Five leads and a lamp leave a resin-filled controller through one wall. This part keeps liquid resin in during filling and water out afterwards (IP67, about 80 °C). Datum: centre of the base's underside, Z up.

- Floor: flat at Z 4.5, between rails that rise to Z 6.5 at X ±25.5.
- Sealant: one bead fills the 0.3 mm gap between the wall's foot and the base, and joins this part to both.
- Wall: Y −50 to −48 at its foot, drafted to Y −49.8 to −47.6 at Z 15.5, lowered from above after this part is in place. Its opening spans X −25.5 to 23.5 at the floor. The sides lean in 10° up to Z 10.5, with arches above of 2.8 mm radius over the leads and 3.3 mm over the lamp.
- Leads: 4 mm across, at Z 10.5, X −21, −13.5, −6, 5 and 10.5.
- Lamp bezel: 5 mm shank at X 18.5, Z 10.5. Its 5.6 mm barb must catch at Y −46.
- The circuit board begins at Y −41.
- 20,000 a year.

The wall arrives last and from above, so the seal is a grooved block that the wall slides into. EPDM suits the heat and weather. It is moulded between two plates that open along the leads, the direction of all the bores.

Sealing comes from squeeze, and at the two ends of the foot from the sealant: there the wall stands 0.3 mm off the base, and the rubber alone would leave a gap. The bores are 0.4 mm under size, 3.6 mm for leads and 4.6 mm for the lamp, and the sleeves are 0.1 mm over size all round. Each 1.1 mm sleeve wall is pressed to 0.8 mm, or 27%. Between the sleeves the rubber stands 0.3 mm too high for the opening, so the wall presses it on the floor.

Behind the wall is a 2 mm back, 49 mm wide and up to Z 15.5, which overlaps the arches and gives the barb its edge at Y −46. A 1.2 mm chamfer on its top guides the wall in, and the wall's draft then presses the back by 0.2 to 0.4 mm. In front, each lead has a 6.4 mm collar, 1.5 mm long. It overlaps the arch by only 0.4 mm, so it can strip from the mould.

The model, in CadQuery:

```python
"""Lead seal. At its free size, with a flat foot. The cover's wall comes down between the collars and the back."""

import math

import cadquery as cq

LENGTH = 100
FLOOR_T = 4.5
RAIL_IN = 25.5
WALL = 2
ROW_Z = 10.5
LEAD_D = 4  # 2.5 mm2 in 180 C silicone: good for 31.8 A, and 25.4 A among five
LEAD_X = {"U": -21, "V": -13.5, "W": -6, "BAT+": 5, "BAT-": 10.5}
NOTCH_LEFT, NOTCH_RIGHT, NOTCH_DRAFT = -RAIL_IN, 23.5, 10
NOTCH_X, NOTCH_W, NOTCH_H = (NOTCH_LEFT + NOTCH_RIGHT) / 2, NOTCH_RIGHT - NOTCH_LEFT, ROW_Z - FLOOR_T
COLLAR_D, COLLAR_OUT, COLLAR_R = 6.4, 1.5, 0.6
SEAL_BACK, SEAL_TOP, SEAL_LEAD_IN, SLEEVE_T = 2, 15.5, 1.2, 0.8
SLEEVE_SQUEEZE, BORE_SQUEEZE, LAND_SQUEEZE = 0.2, 0.4, 0.3  # 27% of a sleeve's wall
LAMP_X = 18.5
SHANK_D = 5
PASSAGES = [*[(x, LEAD_D) for x in LEAD_X.values()], (LAMP_X, SHANK_D)]
FRONT_FACE = cq.Workplane("XZ", origin=(0, -LENGTH / 2, 0))


def notch_section(higher=0, wider=0):
    """The opening for the seal: a wedge, arched over each lead and the lamp."""
    height = NOTCH_H + higher
    foot = (NOTCH_W + wider) / 2
    top = foot - height * math.tan(math.radians(NOTCH_DRAFT))
    notch = cq.Sketch().polygon([
        (NOTCH_X - foot, FLOOR_T),
        (NOTCH_X + foot, FLOOR_T),
        (NOTCH_X + top, FLOOR_T + height),
        (NOTCH_X - top, FLOOR_T + height),
        (NOTCH_X - foot, FLOOR_T),
    ])
    for x, d in PASSAGES:
        notch = notch.push([(x, ROW_Z)]).circle((d + wider) / 2 + SLEEVE_T).reset()
    return notch.clean()


collar = FRONT_FACE.circle(COLLAR_D / 2).extrude(COLLAR_OUT).edges("%CIRCLE").fillet(COLLAR_R)

seal = (
    cq.Workplane("XY")
    .box(NOTCH_W, SEAL_BACK, SEAL_TOP - FLOOR_T, centered=(True, False, False))
    .translate((NOTCH_X, WALL - LENGTH / 2, FLOOR_T))
    .edges(">Z and <Y")
    .chamfer(SEAL_LEAD_IN)
)
seal = seal.union(FRONT_FACE.placeSketch(notch_section(LAND_SQUEEZE, SLEEVE_SQUEEZE)).extrude(-WALL))
for x in LEAD_X.values():
    seal = seal.union(collar.translate((x, 0, ROW_Z)))
for x, d in PASSAGES:
    seal = seal.cut(FRONT_FACE.center(x, ROW_Z).circle((d - BORE_SQUEEZE) / 2).extrude(LENGTH, both=True))

result = seal
```
